The outside of a toy robot's left thigh is a plain white ABS shell. We want a raised coloured panel on it, as armour. It only has to look right, stay on when a child picks at it, and leave the leg free to swing. 100,000 a year.

Origin at the hip axis: x backward, y up, z outward from the thigh's seam. The shell's outer face is a smooth half oval across x, with its crest close to x = 0. The crest stands at z = 9.6 at y 0, 11.7 at y −5, 14.3 at y −17 and 17.2 at y −30. The oval spans x −14 to 20 at y −5, and −22 to 20 at y −30.

The shell is 1.7 thick and has two holes of 2.5 along z, at x = 0, y −8 and −27.

Keep clear of the knee: the boot's ear has a radius of 9 round y = −46 and reaches z = 21.

A cover that carries no load can be thin, but it should look thick. I let it stand 3.6 mm above the thigh and hollow it to a 1.4 mm skin; solid, it would sink and waste plastic. It is ABS, moulded in its colour, which cements well to the ABS shell.

The underside follows the thigh's curve with 0.1 mm left for cement, so the rim sits down all round and gives no edge to pick at. Two pegs, 2.3 mm at their ends, go through the shell's 2.5 holes. They place the panel while the cement sets and take sideways pushes. Solid, they would be 2.4 mm thick where they meet the 1.4 mm skin, 1.7 times the wall, and each would leave a sink mark on the face that shows. So each has a bore from its end down to the skin, 1.1 mm wide at the end and 1 mm at the skin, which leaves it a wall of 0.7 mm there, half the skin. The mould's pin for this bore is slender, about 5.5 mm long, so it is a hardened insert that can be changed by itself.

At its rim the panel is 18.2 mm wide at most and runs from 6.7 above the hip to 33.1 below it. Its lower edge is 12.9 mm from the knee axis, which leaves 3.9 mm to the boot's ear at any swing. The sides lean 4°, so the panel leaves the mould straight outward, along the pegs.

The part in build123d (millimetres):

```python
"""Left thigh panel."""

import math
from bisect import bisect
from functools import cache
from itertools import accumulate
from build123d import *

WALL = 1.7  # shells
DRAFT = 1.5  # degrees, shells
RIB_DRAFT = 0.7  # degrees, bosses and ribs
TRIM = 1.2  # plates that lie on a shell
TRIM_GAP = 0.1  # cement under them
GRIP_H = 2
GRIP_SQUEEZE = 0.42
FAR = 60  # beyond any shell
PEG_D = 2.4  # pegs under the plates
PEG_BORE = 1.1  # at the peg's end; it narrows to 1 at the skin
BOARD_T = 1.6
SEAT = 2.5  # from the joint to the underside of the screw's head
HEAD_Z = 257
EYE_BOARD_Z = 13
EYE_BOARD_SCREWS = [(-5, 0), (5, 0)]
HEAD_SCREWS = [(x * s, y, 11.5) for x, y in ((21, 13.5), (19, -15)) for s in (1, -1)]
NECK_FLANGE = 19
WAIST_Z = 158
SHOULDER_X = 57
SHOULDER_Z = 214.5
SHOULDER_TILT = 10
SENSOR_BOARD_Z = 13
SENSOR_BOARD_SCREWS = [(-12, 26), (12, 26)]
TORSO_SCREWS = [(x * s, y, joint) for x, y, joint in ((22.6, 58, 13), (22, 9, 6)) for s in (1, -1)]
NECK_GRIP_Y = 61.7
PLATFORM_Z = -25
PACK_SCREWS = [(0, 17, 0), (0, 58.6, 0)]
MAIN_BOARD_Z = -16.4
MAIN_BOARD_SCREWS = [(x * s, y) for x, y in ((20.3, 19.3), (10, 56.8)) for s in (1, -1)]  # beside the sockets and the switch
ARM_IN, ELBOW_Y, WRIST_Y = 5, -38, -40  # the arm's axis lies inside the spread pivot; elbow from that pivot, wrist from the elbow
SWIVEL_W = 9
STEM_D = 7
STEM_Y = -14.9
CAP_SCREWS = [(0, 0, -SWIVEL_W / 2), (-6, 9.6, 0)]  # on the spread's axis, and beside the click wheel's key
ARM_NECK_Y = -8.5
TWIST_GRIP_Y, WRIST_GRIP_Y = (ARM_NECK_Y + STEM_Y) / 2, WRIST_Y + 4
UPPER_ARM_SCREWS = [(0, -26, 0)]
FOREARM_SCREWS = [(0, 0, 0), (0, -28, 3)]
WRIST_FLANGE = 10
HAND_SCREWS = [(5.4, -12.4, 4), (-2.4, -3.8, 0)]
HIP_Z = 135
PELVIS_SCREWS = [(-7.6, 8.3, 13), (7.6, 8.3, 13)]
STUB_DEEP = 3.8
LEG_X, KNEE_Y = 37.3, -46
KNEE_Z = HIP_Z + KNEE_Y
THIGH_ROWS = [(-43, -26.3, 19.8, 23, 19.7, 2.3, 2.15, 0.02), (-30, -22, 20, 23, 17.2, 2.4, 2.1, -0.03), (-17, -18, 20.3, 22.6, 14.3, 2.5, 2.2, -0.11),
              (-5, -14.2, 20.3, 21, 11.7, 2.6, 3.1, -0.19), (12.2, -12.4, 19.9, 19.6, 9.6, 2.6, 3.1, -0.24)]  # its back makes room for the rod
THIGH_FLAT = 12.6
THIGH_SCREWS = [(-6, -18.5, 4.5), (-7.1, -5.8, 0)]
PANEL, PANEL_H = [(4, 6.4, 2), (7.5, 2, 3), (8.5, -27, 3), (4, -33.4, 2), (-4.5, -33.4, 2), (-10, -27, 3), (-7.5, 2, 3), (-4, 6.4, 2)], 3.6
PANEL_PEGS = [(0, -8), (0, -27)]
BOOT_SCREWS, HEEL_SCREWS = [(-49.3, 16, 9), (-15.5, 70.7, 4.5), (0, KNEE_Z, 8), (17, 58, 12)], [(29, 28.4, 0)]  # the heel's is a small one
DRIVE_X = -4
CASE_WALL = 1.3
LID_Z = 13.4
CASE_SCREWS = [(DRIVE_X - 8, 6.8), (DRIVE_X + 8, 6.8), (20.3, 36.4)]
SIDES = {1: "left", -1: "right"}
STRIDE = {1: -2.5, -1: 2.5}
SHOULDER, SPREAD, ELBOW = {1: 0, -1: 15}, {1: 4.5, -1: -1}, {1: 30, -1: 15}


def tan(degrees):
    return math.tan(math.radians(degrees))


def oval(row, base, slope, place):
    """A half oval from a0 to a1, h high with its crest at peak; n0 and n1 say how full its two flanks are (2 is an ellipse)."""
    a0, a1, h, n0, n1, peak = row
    crest, high, fine = (a0 + a1) / 2 + peak * (a1 - a0) / 2, h - base, []
    lean = min(slope * high, 0.3 * (a1 - a0))
    for k in range(241):
        t = k * math.pi / 240
        power, wide = (n1, a1 - crest) if k < 120 else (n0, crest - a0)
        rise = abs(math.sin(t)) ** (2 / power) if 0 < k < 240 else 0
        fine.append(place(crest + (wide - lean * rise) * math.copysign(abs(math.cos(t)) ** (2 / power), math.cos(t)), base + high * rise))
    run = [0, *accumulate((b - a).length for a, b in zip(fine, fine[1:]))]
    spots = [(bisect(run, s := run[-1] * k / 12) - 1, s) for k in range(1, 12)]
    points = [fine[0], *(fine[i] + (fine[i + 1] - fine[i]) * ((s - run[i]) / (run[i + 1] - run[i])) for i, s in spots), fine[-1]]
    ways = [(place(-lean, way * high) - place(0, 0)).normalized() * (run[-1] / 12) for way in (1, -1)]
    return Wire([Edge.make_spline(points, ways, parameters=list(range(13)), scale=False), Edge.make_line(fine[-1], fine[0])])


def rounded(row, depth, how):
    """Rows that close an end over depth: as a "dome", as a "barrel" about z, or "flat" with an edge of that radius."""
    s, a0, a1, h, *form = row
    a, out = (a0 + a1) / 2, []
    for f in (0.15, 0.3, 0.45, 0.6, 0.7, 0.8, 0.87, 0.93, 0.97, 1):
        fa, fh = {"dome": (f, f), "barrel": (f, 1 - (1 - f) ** 3), "flat": (1, 1)}[how]
        edge = abs(depth) * (1 - f) * (how == "flat")
        out.append((s + depth * (1 - math.sqrt(1 - f * f)), a + (a0 - a) * fa + edge, a + (a1 - a) * fa - edge, h * fh - edge, *form))
    return out


def even(rows, count):
    """Rows at even steps, on curves that pass through the given ones and never overshoot them."""
    steps = [math.hypot(b[0] - a[0], max(abs(v - u) for u, v in zip(a[1:4], b[1:4]))) for a, b in zip(rows, rows[1:])]
    rates = [[(v - u) / h for u, v in zip(a, b)] for a, b, h in zip(rows, rows[1:], steps)]
    slopes = [rates[0], *([2 * p * q / (p + q) if p * q > 0 else 0 for p, q in zip(a, b)] for a, b in zip(rates, rates[1:])), rates[-1]]
    out = []
    for i in range(count):
        s, k = i * sum(steps) / (count - 1), 0
        while k < len(steps) - 1 and s > steps[k]:
            s, k = s - steps[k], k + 1
        t, h = s / steps[k], steps[k]
        out.append([(1 + 2 * t) * (1 - t) ** 2 * a + t * (1 - t) ** 2 * h * p + t * t * (3 - 2 * t) * b + t * t * (t - 1) * h * q for a, b, p, q in zip(rows[k], rows[k + 1], slopes[k], slopes[k + 1])])
    return out


class Form:
    """A smooth body through rows (s, a0, a1, depth toward -z, depth toward +z, fullness at a0, fullness at a1, peak), s along x or y.
    start, end: (depth, how) rounds that end, None closes it square, "open" lets the room run past it."""

    def __init__(self, along, rows, start=None, end=None, count=16, fuller_back=1):
        self.along, self.rows, self.ends, self.count, self.fuller_back = along, rows, (start, end), count, fuller_back

    @cache
    def laid(self, side, wall):
        full = 1 if side > 0 else self.fuller_back
        rows = [(*r[:3], r[4] if side > 0 else r[3], r[5] * full, r[min(6, len(r) - 1)] * full, r[7] if len(r) > 7 else 0) for r in self.rows]
        for way, how in zip((1, -1), self.ends):
            if isinstance(how, tuple):
                rows = (rounded(rows[::way][0], way * how[0], how[1]) + rows[::way][1:])[::way]
        rows = even(rows, self.count)
        if not wall:
            return rows
        shifted = []
        for k, r in enumerate(rows):
            a, b = rows[max(k - 1, 0)], rows[min(k + 1, len(rows) - 1)]
            ds, grow = b[0] - a[0], [(b[i] - a[i]) * way for i, way in ((1, -1), (2, 1), (3, 1))]
            along = wall * (sum(grow) / 3) / math.hypot(ds, sum(grow) / 3)
            inward = [(wall * math.hypot(ds, g) - along * g) / max(ds, 0.35 * abs(g)) for g in grow]
            shifted.append([r[0] + along, r[1] + inward[0], r[2] - inward[1], r[3] - inward[2], *r[4:]])
        for way, how in zip((1, -1), self.ends):
            limit = rows[::way][0][0] + way * (-1 if how == "open" else wall)
            run = shifted[::way]
            k = max(next(i for i, r in enumerate(run) if (r[0] - limit) * way > 0.02), 1)
            t = 0 if isinstance(how, tuple) and k == 1 else (limit - run[k - 1][0]) / (run[k][0] - run[k - 1][0])
            shifted = [[limit, *(p + (q - p) * t for p, q in zip(run[k - 1][1:], run[k][1:]))], *run[k:]][::way]
        return even(shifted, self.count)

    @cache
    def half(self, side, wall=0):
        """The half on that side. With wall: the room inside, which reaches past the seam; a negative wall gives a larger body."""
        rows, wires = self.laid(side, wall), []
        for k, r in enumerate(rows):
            a, b = rows[max(k - 1, 0)], rows[min(k + 1, len(rows) - 1)]
            steep = min(math.hypot(1, max(abs(b[1] - a[1]), abs(b[2] - a[2])) / max(b[0] - a[0], 0.01)), 3)
            shear = tan(DRAFT) * (1 - 2 * (r[0] - rows[0][0]) / (rows[-1][0] - rows[0][0]))
            place = lambda a, h: Vector(*(r[0] + shear * h, a)[:: 1 if self.along == "x" else -1], side * h)
            wires.append(oval(r[1:], -0.5 * (wall > 0), tan(DRAFT) * steep, place))
        return Solid.make_loft(wires)

    def depth(self, side, x, y):
        """How far the surface stands from the seam over the point x, y."""
        return max(abs(p.Z) for p, _ in self.half(side).find_intersection_points(Axis((x, y, 0), (0, 0, side))))


def outline(points, place, grow=0):
    """A closed wire through corners (x, y, radius), grown outward by grow."""
    corners = [Vector(p[0], p[1]) for p in points]
    turn = math.copysign(1, sum(a.cross(b).Z for a, b in zip(corners, corners[1:] + corners[:1])))
    ends = []
    for k, corner in enumerate(corners):
        come, go = (corner - corners[k - 1]).normalized(), (corners[(k + 1) % len(corners)] - corner).normalized()
        bend = math.atan2(come.cross(go).Z, come.dot(go))
        out = Vector(come.Y + go.Y, -come.X - go.X).normalized() * turn
        corner, radius = corner + out * (grow / math.cos(bend / 2)), points[k][2] if len(points[k]) > 2 else 0
        if radius:
            radius = max(radius + grow * math.copysign(1, bend * turn), 0.15)
            reach = radius * math.tan(abs(bend) / 2)
            ends.append([corner - come * reach, corner + (go - come).normalized() * radius * (1 / math.cos(bend / 2) - 1), corner + go * reach])
        else:
            ends.append([corner])
    ends, edges = [[place(p.X, p.Y) for p in end] for end in ends], []
    for end, following in zip(ends, ends[1:] + ends[:1]):
        edges += [Edge.make_three_point_arc(*end)] if len(end) == 3 else []
        edges.append(Edge.make_line(end[-1], following[0]))
    return Wire(edges)


def stack(points, *levels):
    """An outline carried along z through levels (z, grow)."""
    return Solid.make_loft([outline(points, lambda x, y: Vector(x, y, z), grow) for z, grow in levels], ruled=True)


def pad(points, z0, z1, draft=RIB_DRAFT, grow=0, at=None):
    """An outline, true at z0 or at the level named, that narrows toward z1."""
    shrink = lambda z: tan(draft) * (z - (z0 if at is None else at)) * math.copysign(1, z1 - z0)
    return stack(points, (z0, grow - shrink(z0)), (z1, grow - shrink(z1)))


def post(x, y, d, z0, z1, draft=RIB_DRAFT):
    """A round feature, d across at z0, that narrows toward z1."""
    plane, long = Plane((x, y, z0), z_dir=(0, 0, z1 - z0)), abs(z1 - z0)
    return Solid.make_cone(d / 2, d / 2 - long * tan(draft), long, plane) if draft else Solid.make_cylinder(d / 2, long, plane)


def hollowed(rooms, ribs):
    """The room in a shell, less the bosses and ribs that stand in it."""
    room = rooms[0].fuse(*rooms[1:]) if len(rooms) > 1 else rooms[0]
    return room.cut(*ribs)


def pegs(form, side, spots):
    """Pegs that reach from a plate through the shell under it, cored down to the plate against sink marks."""
    ends = [(x, y, form.depth(side, x, y) - 3.2) for x, y in spots]
    return [post(x, y, PEG_D - 0.1, side * z, side * FAR, -0.6).cut(post(x, y, PEG_BORE, side * (z - 0.1), side * FAR / 2, 0.55)) for x, y, z in ends]


def grip_floor(radius):
    return radius + GRIP_H - GRIP_SQUEEZE


THIGH = Form("y", THIGH_ROWS, None, (12, "barrel"), 18)


def panel_room(wall=TRIM + 0.2):
    return THIGH.half(1, wall - PANEL_H) & pad(PANEL, 4, FAR / 2, 4, -wall, 14)


@cache
def make_left_thigh_panel():
    with BuildPart() as panel:
        add(THIGH.half(1, -PANEL_H) & pad(PANEL, 4, FAR / 2, 4, at=14))
        add(hollowed([THIGH.half(1, -TRIM_GAP), panel_room()], pegs(THIGH, 1, PANEL_PEGS)), mode=Mode.SUBTRACT)
    return panel.part


FRONT, ACROSS = Plane.XZ.location, Plane.YZ.location  # a seam that faces forward, and one that faces +x
AT_HEAD, AT_TORSO, AT_PELVIS = (Pos(Z=z) * FRONT for z in (HEAD_Z, WAIST_Z, HIP_Z))
AT_SHOULDER = {s: Pos(s * SHOULDER_X, 0, SHOULDER_Z) * Rot(Y=-s * SHOULDER_TILT) for s in SIDES}
AT_CAP = {s: AT_SHOULDER[s] * Rot(X=-SHOULDER[s]) for s in SIDES}
AT_SWIVEL = {s: AT_CAP[s] * Rot(Y=-s * SPREAD[s]) for s in SIDES}
AT_ARM = {s: AT_SWIVEL[s] * Pos(X=-s * ARM_IN) for s in SIDES}
AT_FOREARM = {s: AT_ARM[s] * Pos(Z=ELBOW_Y) * Rot(X=-ELBOW[s]) for s in SIDES}
AT_HAND = {s: AT_FOREARM[s] * Pos(Z=WRIST_Y) for s in SIDES}
AT_HIP = {s: Pos(Z=HIP_Z) * Rot(X=-STRIDE[s]) for s in SIDES}
AT_THIGH = {s: AT_HIP[s] * Pos(X=s * LEG_X) * ACROSS for s in SIDES}
AT_BOOT = {s: Pos((AT_THIGH[s] * Pos(Y=KNEE_Y)).position) * Pos(Z=-KNEE_Z) * ACROSS for s in SIDES}
AT_MAIN_BOARD, AT_SENSOR_BOARD, AT_EYE_BOARD = AT_TORSO * Pos(Z=MAIN_BOARD_Z), AT_TORSO * Pos(Z=SENSOR_BOARD_Z), AT_HEAD * Pos(Z=EYE_BOARD_Z)


def driven(frame, spots, side, z):
    """Screws whose heads bear at z and look toward side; rubber feet are placed alike."""
    return [frame * Pos(x, y, z) * Rot(X=90 - 90 * side) for x, y in spots]


def closing(frame, spots, s=1):
    """The screws of a pair of shells; s = -1 for a pair that is mirrored in its seam."""
    return [place for x, y, joint in spots for place in driven(frame, [(x, y)], -s, s * (joint - SEAT))]


def handed(spots, s):
    return [(s * x, y, joint) for x, y, joint in spots]


BIG_SCREWS = {
    "head": closing(AT_HEAD, HEAD_SCREWS),
    "torso": closing(AT_TORSO, TORSO_SCREWS),
    "pack": closing(AT_TORSO * Pos(Z=PLATFORM_Z), PACK_SCREWS),
    "pelvis": closing(AT_PELVIS, PELVIS_SCREWS),
}
SMALL_SCREWS = {
    "eye board": driven(AT_EYE_BOARD, EYE_BOARD_SCREWS, -1, 0),
    "sensor board": driven(AT_SENSOR_BOARD, SENSOR_BOARD_SCREWS, -1, 0),
    "main board": driven(AT_MAIN_BOARD, MAIN_BOARD_SCREWS, 1, BOARD_T),
}
GRIPS = {"neck": driven(AT_TORSO, [(0, NECK_GRIP_Y)], 1, grip_floor(NECK_FLANGE / 2))[0]}
for s, side in SIDES.items():
    GRIPS |= {
        f"{side} twist outer": driven(AT_ARM[s] * ACROSS, [(0, TWIST_GRIP_Y)], s, s * grip_floor(STEM_D / 2))[0],
        f"{side} twist inner": driven(AT_ARM[s] * ACROSS, [(0, TWIST_GRIP_Y)], -s, -s * grip_floor(STEM_D / 2))[0],
        f"{side} wrist": driven(AT_FOREARM[s] * ACROSS, [(0, WRIST_GRIP_Y)], s, s * grip_floor(WRIST_FLANGE / 2))[0],
    }
    BIG_SCREWS |= {
        f"{side} cap": closing(AT_CAP[s] * FRONT, handed(CAP_SCREWS, s)),
        f"{side} upper arm": closing(AT_ARM[s] * ACROSS, UPPER_ARM_SCREWS, s),
        f"{side} forearm": closing(AT_FOREARM[s] * ACROSS, FOREARM_SCREWS, s),
        f"{side} thigh": closing(AT_THIGH[s], THIGH_SCREWS, s),
        f"{side} hip": driven(AT_THIGH[s], [(0, 0)], s, s * (STUB_DEEP + WALL - THIGH_FLAT)),
        f"{side} boot": closing(AT_BOOT[s], BOOT_SCREWS, s),
    }
    SMALL_SCREWS |= {
        f"{side} hand": closing(AT_HAND[s] * FRONT, handed(HAND_SCREWS, s)),
        f"{side} heel": closing(AT_BOOT[s], HEEL_SCREWS, s),
        f"{side} drive": driven(AT_BOOT[s], CASE_SCREWS, 1, LID_Z + CASE_WALL),
    }

result = make_left_thigh_panel()
```
